Design the right side panel of a thermocycler; it also carries one end of the lid's hinge. Measure x rearward and y outward from the body's centre, z up from the robot's deck.

- Hinge: a 16 x 5 mm ball bearing at x 104.5, z 130, put in from outside. Lid parts turn at y 75.5 and 82.5. Load: about 50 N upward.
- A lever's M4 pivot at x 72, z 94 pulls down with about 60 N, 10 mm inboard.
- An air grille, 97.6 x 55.1 mm, centred at x -56.5, z 42.5, with M3 screws 53 mm fore and aft.
- M3 screws: from the floor (top at z 8) at x -111, 5, 100, y 78; from the deck (underside z 110.5) at x -65.5, 74, y 77; from the rear panel (front x 114.5) at y 78, z 16, 96. The end of a duct's M3 screw stands 1 mm out of the rear panel's front at y 78.3, z 54.5, and needs room.

No screw may show outside. Room: y 73.3 to 95. Tooling money is short; 1,000 a year.

Screws arrive from four directions and none may show outside, so the panel needs depth for blind threads. It is milled from 6061-T6 plate and anodised. A die this large would take much of the tooling money.

A 4 mm skin forms the outside. Behind it an 8 mm pad takes the threads of floor, deck and rear panel in its edges. The grille's screw holes start from seats sunk 4 mm into the pad and stop 2.4 mm short of the outer face.

The hinge ear is 6 mm thick, from y = 76 to 82, which leaves 0.5 mm to the lid's parts on either side. Its bearing seat is 5 mm deep, and a 1 mm lip stops the bearing. With 11 mm radius the ear keeps 3 mm of metal round the seat. The weakest section, through the seat, is about 38 mm², so 50 N gives 1.3 MPa. A neck 13 mm wide with 3.5 mm fillets, which suit a milling cutter, joins ear to pad.

The model, in build123d:

```python
"""Right side. Outer skin, an inner pad that the sheets are screwed to, and the hinge ear. Outward is -y here."""

from collections import namedtuple
from math import radians, tan
from build123d import *

RIGHT, LEFT = -1, 1
SIDES = (RIGHT, LEFT)
SHEET = 2.5
EDGE = 0.8
INNER_R = 3.5
PITCH = {3: 0.5, 4: 0.7, 5: 0.8, 6: 1}
CLEAR = {3: 3.4, 4: 4.5}
FRONT, REAR, BOTTOM, TOP, HALF_W = -117.5, 117.5, 5, 113, 86
FLOOR_TOP, UNDER_DECK, INSIDE_REAR = BOTTOM + 3, TOP - SHEET, REAR - 3
SKIN_Y, PAD_Y, EAR_Y, RAIL_Y = 82, 74, 76, 78
GRILLE_AT, GRILLE, GRILLE_SEAT_Y, GRILLE_EAR = (-56.5, 42.5), (98, 55.5), 78, 53
DUCT_Z = 54.5
SOCKET_AT, SOCKET_SEAT_Y, USB_X = (62, 55), 78, 84  # ports on the left
HINGE_X = 104.5
HINGE_Z = 130
EAR_R = 11
SHAFT_D = 8
BEARING = (SHAFT_D, 16, 5)  # a 688 ball bearing (bore, outside, width), a slip fit on a g6 pin, bonded in a G7 seat
BEARING_SEAT = BEARING[1] + 0.02
PIVOT = (72, 94)
ROCKER_AT = (-89, 62, 98.5)
KEY_Z = 76.5
LID_TOP = 155.5
BOARD_Z = 11
Bore = namedtuple("Bore", "at way d depth tap sink ream", defaults=(False, 0, False))
UP = (0, 0, 1)
DOWN = (0, 0, -1)
FORE = (-1, 0, 0)


def tapped(at, way, size, depth):
    return Bore(at, way, size, depth, tap=True)


DECK_SIDE_SCREWS = [(x, s * 77) for x in (-65.5, 74) for s in SIDES] + [(84, 77)]
FLOOR_SCREWS = [(x, s * RAIL_Y) for x in (-111, 5, 100) for s in SIDES]
REAR_SCREWS = [(s * RAIL_Y, z) for z in (16, 96) for s in SIDES]
DUCT_SCREW_Y = 78.3


def side_holes(s):
    """In the edges and the inner face of a side panel."""
    holes = [tapped((x, y, UNDER_DECK), DOWN, 3, 7) for x, y in DECK_SIDE_SCREWS if s * y > 0]
    holes += [tapped((x, y, FLOOR_TOP), UP, 3, 6.5) for x, y in FLOOR_SCREWS if s * y > 0]
    holes += [tapped((INSIDE_REAR, y, z), FORE, 3, 7) for y, z in REAR_SCREWS if s * y > 0] + [Bore((INSIDE_REAR, s * DUCT_SCREW_Y, DUCT_Z), FORE, CLEAR[3], 3)]
    holes += [tapped((GRILLE_AT[0] + k * GRILLE_EAR, s * GRILLE_SEAT_Y, GRILLE_AT[1]), (0, s, 0), 3, 4.8) for k in SIDES]
    holes += [tapped((PIVOT[0], s * PAD_Y, PIVOT[1]), (0, s, 0), 4, 7.5)]
    return holes + [Bore((ROCKER_AT[0], PAD_Y, KEY_Z), (0, 1, 0), 4, 14)] * (s == LEFT)  # for the release key


CUT, BASE = Mode.SUBTRACT, (Align.CENTER, Align.CENTER, Align.MIN)


def both(half, middle=0):
    return middle - half, middle + half


def rect(u, v, r=0, mode=Mode.ADD):
    """A rectangle between limits, in the current sketch."""
    with Locations((sum(u) / 2, sum(v) / 2)):
        size = abs(u[1] - u[0]), abs(v[1] - v[0])
        RectangleRounded(*size, r, mode=mode) if r else Rectangle(*size, mode=mode)


def round_off(r, *corners):
    fillet([vertices().sort_by_distance((*c, 0))[0] for c in corners], r)


def slab(x, y, z, r=0, mode=Mode.ADD, draft=0):
    """A box between limits, with rounded upright corners; it narrows from z[0] to z[1] by the draft."""
    with BuildSketch(Plane.XY.offset(z[0])) as plan:
        rect(x, y, r)
    extrude(plan.sketch, z[1] - z[0], taper=draft, mode=mode)


def rod(d, length, at=(0, 0, 0), way=UP, mode=Mode.ADD, draft=0):
    with Locations(Plane(at, z_dir=way)):
        Cone(d / 2, d / 2 - length * tan(radians(draft)), length, align=BASE, mode=mode) if draft else Cylinder(d / 2, length, align=BASE, mode=mode)


def drill(holes):
    for h in holes:
        rod(h.d, h.depth, h.at, h.way, CUT)
        if h.tap:
            rod(h.d - PITCH[h.d], h.depth + 1.6 * PITCH[h.d], h.at, h.way, CUT)
        if h.sink:
            rod(h.sink, (h.sink - h.d) / 2, h.at, h.way, CUT, draft=45)


def across(y):
    """The x-z plane at y."""
    return Plane.XZ.offset(-y)


s = RIGHT

out, (gx, gz), neck = (0, s, 0), GRILLE_AT, (97, 110)
window = both(GRILLE[0] / 2, gx), both(GRILLE[1] / 2, gz), 4
with BuildPart() as p:
    with BuildSketch(across(s * SKIN_Y)):
        rect((FRONT, REAR), (BOTTOM, TOP))
        round_off(2 * SHEET, (FRONT, TOP))
        round_off(10, (REAR, TOP))
        rect(*window, CUT)
    extrude(amount=HALF_W - SKIN_Y, dir=out)
    chamfer(faces().sort_by(Axis((0, 0, 0), out))[-1].edges(), EDGE)
    with BuildSketch(across(s * PAD_Y)):
        rect((FRONT + SHEET, INSIDE_REAR), (FLOOR_TOP, UNDER_DECK))
        round_off(3, (FRONT, TOP))
        round_off(7.5, (REAR, TOP))
        rect(neck, (100, HINGE_Z))
        with Locations((HINGE_X, HINGE_Z)):
            Circle(EAR_R)
        round_off(INNER_R, *[(x, z) for x in neck for z in (UNDER_DECK, HINGE_Z - 8)])
        rect(*window, CUT)
    extrude(amount=SKIN_Y - PAD_Y, dir=out)
    slab((80, REAR), (s * PAD_Y, s * EAR_Y), (UNDER_DECK, LID_TOP), mode=CUT)
    with BuildSketch(across(s * PAD_Y)):  # seats of the grille's ears
        rect((FRONT - 5, gx + GRILLE_EAR + 5.5), both(6, gz), INNER_R)
    extrude(amount=GRILLE_SEAT_Y - PAD_Y, dir=out, mode=CUT)
    rod(13.5, 8, (HINGE_X, s * PAD_Y, HINGE_Z), out, CUT)
    rod(BEARING_SEAT, BEARING[2], (HINGE_X, s * SKIN_Y, HINGE_Z), (0, -s, 0), CUT)
    if s == LEFT:
        rod(19.2, 12, (SOCKET_AT[0], PAD_Y, SOCKET_AT[1]), out, CUT)
        rod(26, 8, (SOCKET_AT[0], SOCKET_SEAT_Y, SOCKET_AT[1]), out, CUT)
        with BuildSketch(across(PAD_Y)):  # takes a USB-B plug
            rect(both(8.5, USB_X), both(7.5, BOARD_Z + 7.5), INNER_R)
        extrude(amount=HALF_W - PAD_Y, dir=out, mode=CUT)
    drill(side_holes(s))

result = p.part
```
